A plastic cable chain feeds the moving carriage of a take-out robot. Design the support for its lower run on the front of the beam. The beam swings up to 90° either way, and the chain must stay put.

Lengths run from the beam's free end, heights from its lower edge, depths forward from its front face. M4 threads: 120 mm along at height 19.5, and 242, 263, 367 and 388 along at height 38. A cable window spans 302 to 350 along and 21 to 49 high, with a rubber edge guard 2.5 mm wide round it.

The chain is 27 mm wide, centred 22 mm forward, underside at height 6. Its fixed bracket has M3 threads in its foot at 273 and 283 along. The chain lies from 252 down to about 52 along. A 6 mm air tube runs behind it. A tube tee needs an M3 fixing at 430 along, 12 forward. 300 a year.

The chain is light, so the tray is 2 mm DC01 sheet, laser-cut, folded and powder-coated white.

The floor is 470 mm long and starts 40 mm from the beam's free end, beyond the chain's longest flat run. A front lip rises 24 mm above the floor in its middle part and tapers toward both ends. It stands 1.5 mm from the chain and carries it there when the beam is swung that way. The last 110 mm of floor toward the free end have no lip, and there the chain's own links hold it.

Behind the chain a low flange lies on the beam, leaving a lane of 6.5 mm for the 6 mm tube. Two taller tabs rise from it to the four upper threads, and the fifth screw holds the flange near the free end. Flange and tabs share one bend line. The flange is notched 4 mm clear of the window, which leaves room for the rubber guard.

Two 3.4 mm holes take the bracket's screws from below. A 4.2 mm hole takes a pressed-in M3 nut for the tee.

The model, in CadQuery:

```python
"""Chain tray. The beam's free end is at x = -570, its lower edge at z = -18 and its front face at y = -105; forward is toward -y."""

import cadquery as cq

CLEAR = {3: 3.4, 4: 4.5, 5: 5.5, 6: 6.6, 8: 9, 10: 11, 16: 17.5}  # ISO 273, medium
CLINCH = {3: (4.2, 6.3, 1.5), 4: (5.4, 7.9, 2)}  # self-clinching nuts: hole, body, height

SHEET = 2
FACE = -105
FACE_WINDOWS, WINDOW_R = [((-4, 28), (30, 73)), ((-268, -220), (3, 31))], 6
TRAY_X, TRAY_FLOOR, TRAY_FRONT = (-530, -60), -12, -144
TRAY_SCREWS = [(x, 20) for x in (-328, -307, -203, -182)]
TRAY_FLANGE, TRAY_END_SCREW, TRAY_NOTCH = 7, (-450, 1.5), 4  # behind the chain, and notched round the window's guard
TEE_AT = (-140, -117)
TRAY_LIP = [(-420, -16), (-420, -8), (-358, 12), (-210, 12), (-98, -8), (-98, -16)]
CHAIN_Y = -127
CHAIN_START = (-318, -1)
CHAIN_END_SCREWS = (21, 31)


def front_view(y):
    """Workplane at y, drawn in (x, z); it extrudes toward -y."""
    return cq.Workplane("XZ", origin=(0, y, 0))


def top_view(z):
    return cq.Workplane("XY", origin=(0, 0, z))


def folded(start, end, outside, top):
    """A strip of the floor with an upright whose outer face is at y = outside, bent at an inner radius of one thickness."""
    edge = FACE - 8
    way = SHEET if outside > edge else -SHEET
    return (
        cq.Workplane("YZ", origin=(start, 0, 0))
        .moveTo(edge, TRAY_FLOOR - SHEET)
        .lineTo(outside - 2 * way, TRAY_FLOOR - SHEET)
        .tangentArcPoint((outside, TRAY_FLOOR + SHEET), relative=False)
        .lineTo(outside, top)
        .lineTo(outside - way, top)
        .lineTo(outside - way, TRAY_FLOOR + SHEET)
        .tangentArcPoint((outside - 2 * way, TRAY_FLOOR), relative=False)
        .lineTo(edge, TRAY_FLOOR)
        .close()
        .extrude(end - start)
    )


TRAY_CHAIN_SCREWS = [(CHAIN_START[0] + s, CHAIN_Y) for s in CHAIN_END_SCREWS]

# front lip
tray = folded(TRAY_LIP[0][0], TRAY_LIP[-1][0], TRAY_FRONT, 14).intersect(
    front_view(FACE).polyline(TRAY_LIP).close().extrude(40)
)

# floor
front, back = TRAY_FRONT + 2 * SHEET + 1, FACE - 2 * SHEET - 1
tray = tray.union(
    top_view(TRAY_FLOOR)
    .center(sum(TRAY_X) / 2, (front + back) / 2)
    .rect(TRAY_X[1] - TRAY_X[0], back - front)
    .extrude(-SHEET)
    .edges("|Z")
    .fillet(2)
)

# screw tabs and rear flange
for first, second in (TRAY_SCREWS[:2], TRAY_SCREWS[2:]):
    tray = tray.union(folded(first[0] - 9, second[0] + 9, FACE, first[1] + 7))
tray = tray.union(folded(TRAY_X[0], TRAY_SCREWS[-1][0], FACE, TRAY_FLANGE))

# notch round the window's guard
(left, right), (bottom, top) = FACE_WINDOWS[1]
tray = tray.cut(
    front_view(FACE)
    .center((left + right) / 2, (bottom + top) / 2)
    .rect(right - left + 2 * TRAY_NOTCH, top - bottom + 2 * TRAY_NOTCH)
    .extrude(SHEET)
    .edges("|Y")
    .fillet(WINDOW_R)
)

# holes
tray = (
    tray.cut(front_view(FACE).pushPoints([*TRAY_SCREWS, TRAY_END_SCREW]).circle(CLEAR[4] / 2).extrude(SHEET))
    .cut(top_view(TRAY_FLOOR).pushPoints(TRAY_CHAIN_SCREWS).circle(CLEAR[3] / 2).extrude(-SHEET))
    .cut(top_view(TRAY_FLOOR).pushPoints([TEE_AT]).circle(CLINCH[3][0] / 2).extrude(-SHEET))
)

result = tray
```
